Staff command a guide robot from behind, through a keypad, a reset button and an emergency stop, all held by the cover of its upper back opening. With the opening's centre as zero, it measures 120 mm across and 100 mm high in an upright flat seat 20 mm wide, with M4 threads at 68 mm to each side and 42 mm up and down. The keypad's body needs a 46 × 58 mm opening and M3 screws 38 mm apart across and 72 mm up; the reset button has a 16 mm barrel; the stop is a box 52 mm wide, 56 mm high and 52 mm deep with a 16 mm cable gland in its back and M4 threads on a 36 mm square. A hand may strike the stop downward with 250 N, 26 mm out from the cover. Yearly need: 500, for dry rooms.

A blow on the stop is the load that matters here. It brings 250 × 26 = 6.5 N m into the sheet, which the box's screws take as 6,500 / 36 / 2 = 90 N of pull each. I use 3 mm aluminium 5052, laser-cut flat, tumbled and powder-coated. How far the sheet gives under that blow is still to be tested.

The plate is 148 × 128 mm and laps the opening by 14 mm. The keypad takes the left half, centred 26 mm from the middle, and the stop the right half, 32 mm out and 20 mm up. The box then clears the keypad's opening by 9 mm and the cover's own screw heads by about 6 mm.

The reset button sits below the stop, 30 mm under centre. Its 19 mm collar is 12.5 mm clear of the box, so a finger finds it without touching the stop. The gland passes through a 16.5 mm hole, which keeps the stop's leads inside the figure.

CAD program (CadQuery, mm):

```python
"""Control cover, drawn lying flat. The origin is the opening's centre on the seat; seen from behind the robot, x is right, y is up and z points out."""

import cadquery as cq

UPPER_SEAT = dict(z=1075, y=75, lean=0, opening=(120, 100))
OPENING_RADIUS = 8
COVER_SCREW_OUT = 8
CLEAR = {3: 3.4, 4: 4.5, 5: 5.5, 6: 6.6, 8: 9}  # ISO 273 clearance holes
COVER_T, COVER_LAP, COVER_CORNER = 3, 14, 12
STOP_AT, RESET_AT, KEYPAD_AT = (32, 20), (32, -30), (-26, 0)
STOP_PITCH = 36
STOP_GLAND = (16, 12)
KEYPAD_OPENING, KEYPAD_PITCH = (46, 58), (38, 72)
SMALL_BARREL = 16  # barrel for a panel hole to IEC 60947-5-1, without a key


def cover_holes(seat):
    width, height = seat["opening"]
    return [(sx * (width / 2 + COVER_SCREW_OUT), sy * (height / 2 - OPENING_RADIUS)) for sx in (-1, 1) for sy in (-1, 1)]


def grid(at, pitch):
    return [(at[0] + sx * pitch[0] / 2, at[1] + sy * pitch[1] / 2) for sx in (-1, 1) for sy in (-1, 1)]


seat = UPPER_SEAT
rounds = [
    (CLEAR[3], grid(KEYPAD_AT, KEYPAD_PITCH)),
    (SMALL_BARREL + 0.3, [RESET_AT]),
    (STOP_GLAND[0] + 0.5, [STOP_AT]),
    (CLEAR[4], grid(STOP_AT, (STOP_PITCH,) * 2)),
]

width, height = (size + 2 * COVER_LAP for size in seat["opening"])
cover = (
    cq.Workplane("XY")
    .rect(width, height)
    .extrude(COVER_T)
    .edges("|Z")
    .fillet(COVER_CORNER)
)

for d, places in [(CLEAR[4], cover_holes(seat)), *rounds]:
    cover = cover.faces(">Z").workplane(origin=(0, 0, 0)).pushPoints(places).hole(d)

keypad_opening = (
    cq.Workplane("XY")
    .center(*KEYPAD_AT)
    .rect(*KEYPAD_OPENING)
    .extrude(COVER_T)
    .edges("|Z")
    .fillet(2)
)

result = cover.cut(keypad_opening)
```
